- Closes the bottom and rear end of a sheet-metal cover over a servo motor on a robot arm.
- Datum: the cover's lower edge at its rear end.
- The cover is an upside-down channel, 191 mm long, in 1.2 mm steel. Inside it is 132.6 mm wide and 76.8 mm high, with upper corners of 6 mm radius.
- The motor's rear end is 12 mm forward of the datum, and its underside 13 mm up.
- From 180 mm forward, a mounting plate leaves only 1.5 mm above the datum.
- Cover and this part come off together, rearward.
- Carries no load but its own, on an arm that swings at 156°/s. Oily air.
- One per robot, 300 a year.

Two openings meet at a right angle, so one strip bent once closes both. That saves a seam along the lower rear edge, which two flat plates would need.

It is DC01, 1.2 mm thick like the cover, so the two weld together without burning through the thinner one. The thickness also fits under the mounting plate, with 0.3 mm to spare, so the finished cover can slide off.

The floor is 191 mm long and the rear wall 76.8 mm high, so the floor ends level with the cover's front edge and the wall meets its roof from inside. The width is 132.6 mm. The wall's two upper corners have a 6 mm radius, to follow the cover's bends and leave a close seam. With an inside bend radius of 1.2 mm, the wall stays 10.8 mm behind the motor.

CAD program (build123d, mm):

```python
"""Motor cover floor."""

from build123d import *

ARM_W = 135
COVER_T, COVER_X0, COVER_X1, COVER_H, COVER_R = 1.2, -562, -371, 78, 6


def inset(points, offsets):
    """The corners of an anticlockwise outline whose sides have moved inward, each by its own offset."""
    points, corners = [Vector(point) for point in points], []
    for k, point in enumerate(points):
        before, after = (point - points[k - 1]).normalized(), (points[(k + 1) % len(points)] - point).normalized()
        turn = before.cross(after).Z
        corner = point + (after * offsets[k - 1] - before * offsets[k]) / turn
        corners.append((corner.X, corner.Y))
    return corners


def folded(points, t, plane):
    """The section of a bent sheet whose outside runs anticlockwise through points; a third figure is an inside radius other than t."""
    outer, count = [point[:2] for point in points], len(points)
    inner = [None, *[inset(outer[k - 1:k + 2], [t] * 3)[1] for k in range(1, count - 1)], None]
    for end, beside, sign in ((0, 1, 1), (-1, -2, -1)):
        way = (Vector(outer[beside]) - Vector(outer[end])).normalized() * sign
        inner[end] = (outer[end][0] - way.Y * t, outer[end][1] + way.X * t)
    with BuildSketch(plane) as sketch:
        Polygon(*outer, *inner[::-1], align=None)
        for point, inside in zip(points[1:-1], inner[1:-1]):
            radius = point[2] if len(point) > 2 else t
            fillet(sketch.vertices().sort_by_distance(inside)[0], radius)
            fillet(sketch.vertices().sort_by_distance(point[:2])[0], radius + t)
    return sketch.sketch


with BuildPart() as floor:
    extrude(folded([(0, COVER_H - COVER_T), (0, 0), (COVER_X1 - COVER_X0, 0)], COVER_T, Plane.XZ), amount=ARM_W / 2 - COVER_T, both=True)
    fillet(floor.edges().filter_by(Axis.X).group_by(Axis.Z)[-1], COVER_R)

result = floor.part
```
